- Takes the drive from a small servo's motor pinion and passes it to a second pinion on its own axis.
- Motor pinion: 9 teeth, module 0.3, pressure angle 25°, profile shift +0.5, axis 8.7 mm away. Its teeth reach from 0.6 below to 1.4 above the deck's face.
- Height free for this part: from the deck's face to the next wheel, 1.4 above it. It must touch neither.
- Round the axis a brass bush, 8 mm across, stands 0.15 proud of the deck's face. It is the thrust face for wheel and driven pinion, which may run on it.
- Room across: a round nest of 15.3 mm.
- The driven pinion has a ground seat of 4.525 mm, and must not slip in this part.
- 0.16 N m at stall, 4,680 rpm, greased.
- 3,000 a year.

The centre distance sets the teeth: 2 x 8.7 / 0.3 - 9 = 49. A shift of -0.5 balances the pinion's +0.5, so the centres stay at 8.7. The tip circle is then 15 mm and clears the nest by 0.15 all round.

A width of 1 mm leaves 0.2 to the deck and to the next wheel, but only 0.05 over the bush. So the wheel settles on the bush, and stays 0.15 off the deck. The width is enough: the tooth force is 0.16 / 0.00735 = 22 N.

The bore is ground to 4.5, which gives 0.025 of interference on the pinion's seat. Friction alone carries the torque, so there is no key to weaken a ring this thin. I estimate that it slips at 0.23 N m at the loosest fit.

It is turned and hobbed from 16MnCr5, then carburised for the fast mesh. As a plain ring it lets the hob run straight through.

CAD program (FreeCAD, mm):

```python
"""First wheel. z = 0 is its underside, 0.2 above the deck's face."""

import FreeCAD as App
import Part
from FreeCAD import Vector
from math import acos, cos, pi, radians, sin, tan


class Gear:
    def __init__(self, module, teeth, shift, tip_d, backlash):
        self.module = module
        self.teeth = teeth
        self.shift = shift
        self.tip_d = tip_d
        self.backlash = backlash


WHEEL_1 = Gear(0.3, 49, -0.5, 15, 0.015)
PRESSURE_ANGLE, TOOTH_CHAMFER = 25, 0.1


def root_d(gear):
    return gear.module * (gear.teeth - 2.5 + 2 * gear.shift)


WHEEL_1_W = 1
WHEEL_1_BORE = 4.5


def section(points):
    """Half section of a turned piece, from (diameter, height) pairs."""
    corners = [Vector(d / 2, 0, z) for d, z in points]
    return Part.Face(Part.makePolygon(corners + corners[:1]))


def sleeve(bore, outside, length, inner=TOOTH_CHAMFER, outer=TOOTH_CHAMFER):
    """Section of a ring with all four edges chamfered."""
    return [(bore + 2 * inner, 0), (outside - 2 * outer, 0), (outside, outer), (outside, length - outer), (outside - 2 * outer, length),
            (bore + 2 * inner, length), (bore, length - inner), (bore, inner)]


def gaps(gear):
    """The spaces between involute teeth; one tooth points along x."""
    m, alpha = gear.module, radians(PRESSURE_ANGLE)
    base, root, top = m * gear.teeth / 2 * cos(alpha), root_d(gear) / 2, gear.tip_d / 2 + 0.05 * m
    thick = pi / 2 + 2 * gear.shift * tan(alpha) - gear.backlash / m

    def flank(r, side):
        roll = acos(min(base / r, 1))
        half = thick / gear.teeth + tan(alpha) - alpha - tan(roll) + roll
        return Vector(r * cos(pi / gear.teeth - half), side * r * sin(pi / gear.teeth - half), 0)

    def spline(side):
        curve = Part.BSplineCurve()
        curve.interpolate([flank(r, side) for r in radii])
        return curve.toShape()

    foot = root + 0.25 * m  # the root is rounded up to here
    radii = [foot + (top - foot) * k / 5 for k in range(6)]
    root_arc = Part.Arc(flank(foot, -1), Vector(root, 0, 0), flank(foot, 1)).toShape()
    top_arc = Part.Arc(flank(top, -1), Vector(top, 0, 0), flank(top, 1)).toShape()
    gap = Part.Face(Part.Wire([spline(-1), top_arc, spline(1), root_arc]))
    return [gap.rotated(Vector(0, 0, 0), Vector(0, 0, 1), (k + 0.5) * 360 / gear.teeth) for k in range(gear.teeth)]


WHEEL_1_SECTION = sleeve(WHEEL_1_BORE, WHEEL_1.tip_d, WHEEL_1_W, inner=0.05)
points = WHEEL_1_SECTION
gear = WHEEL_1
width = WHEEL_1_W

# the turned piece starts in the middle of a gap, so its seam crosses no tooth
start = section(points).rotated(Vector(0, 0, 0), Vector(0, 0, 1), 180 / gear.teeth)
wheel = start.revolve(Vector(0, 0, 0), Vector(0, 0, 1), 360)

result = wheel.cut([gap.extrude(Vector(0, 0, width)) for gap in gaps(gear)])
Part.show(result)
```
